- Top plate of a steered fork that holds two load wheels under a driverless truck.
- Datum: the steering axis and the lower face of the ring gear above.
- Ring gear: a 59.9 mm pilot 4 mm long, six M8 screws on a 112 mm circle that reach 12.5 mm below the datum, and a 10 mm dowel, 56 mm from the axis in the rolling direction, that goes 10 mm down. The gear's raised seat, on its top under the slewing ring, is 135 mm across.
- Two upright side plates carry the wheels' axle: inner faces 82 mm from the axis, 19 mm thick, 150 mm long.
- The tyres' tops are 20 mm below the datum.
- A fixed idler gear stands beside the fork: centre 170 mm from the steering axis, tip radius 47.5 mm, its lower face level with the datum.
- Loads: 21 kN upward from the wheels; steering torque up to 600 N·m.
- 200 a year, for dusty concrete floors.

The plate lies in the 20 mm between gear and tyres. At 15 mm thick it leaves 5 mm over the tyres, and the M8 screws end inside it. Each side plate brings 10.5 kN, some 24 mm outside the gear's raised seat. On a section of 150 × 15 mm that bends the crown with about 45 MPa, even without help from the gear.

It is plasma cut from S355, which welds well to the side plates. Heat would pull a finished face out of true, so the top is faced, and the 60 mm bore, threads and dowel hole are made, after welding.

The outline is 202 × 150 mm, flush with the side plates. Square corners would sweep 126 mm, but the idler's teeth begin at 122.5 mm and start level with the crown's top. Corners of 15 mm radius bring the sweep down to 120 mm. The dowel hole is 9.98 mm, for a press fit.

The part in FreeCAD (millimetres):

```python
"""Fork crown. z = 0 is its lower face, 15 below the brief's datum; x runs along the wheels' axle."""

import math
import FreeCAD as App
import Part
from FreeCAD import Vector

T19 = 19.05
SLEW_INNER_PCD = 112
DOWEL_D = 10
DOWEL_AT = (0, -SLEW_INNER_PCD / 2)
GEAR_PILOT = 60
LOAD_WHEEL_W = 65
BEARING_W = 18
SPACER_L, SHIM_T = LOAD_WHEEL_W - 2 * BEARING_W, 2.5
WHEEL_X = (LOAD_WHEEL_W + SPACER_L) / 2
CHEEK_X = WHEEL_X + LOAD_WHEEL_W / 2 + SHIM_T
CHEEK_HALF = 75
CROWN_T = 15
CROWN_CORNER_R = 15  # the crown's corners turn inside the idler's teeth


def circle_of(count, diameter, start=0):
    """Points on a bolt circle."""
    return [(diameter / 2 * math.cos(a), diameter / 2 * math.sin(a)) for a in (math.radians(start + 360 * k / count) for k in range(count))]


def holes(shape, points, d, depth=60):
    """Cuts round holes that reach depth to both sides of the XY plane."""
    return shape.cut([Part.makeCylinder(d / 2, 2 * depth, Vector(x, y, -depth)) for x, y in points])


p = Part.makeBox(2 * (CHEEK_X + T19), 2 * CHEEK_HALF, CROWN_T, Vector(-CHEEK_X - T19, -CHEEK_HALF, 0))
corners = [e for e in p.Edges if e.BoundBox.ZLength > CROWN_T / 2]
p = p.makeFillet(CROWN_CORNER_R, corners)
p = holes(p, [(0, 0)], GEAR_PILOT)
p = holes(p, circle_of(6, SLEW_INNER_PCD), 8)
p = holes(p, [DOWEL_AT], DOWEL_D - 0.02)

result = p
Part.show(result)
```
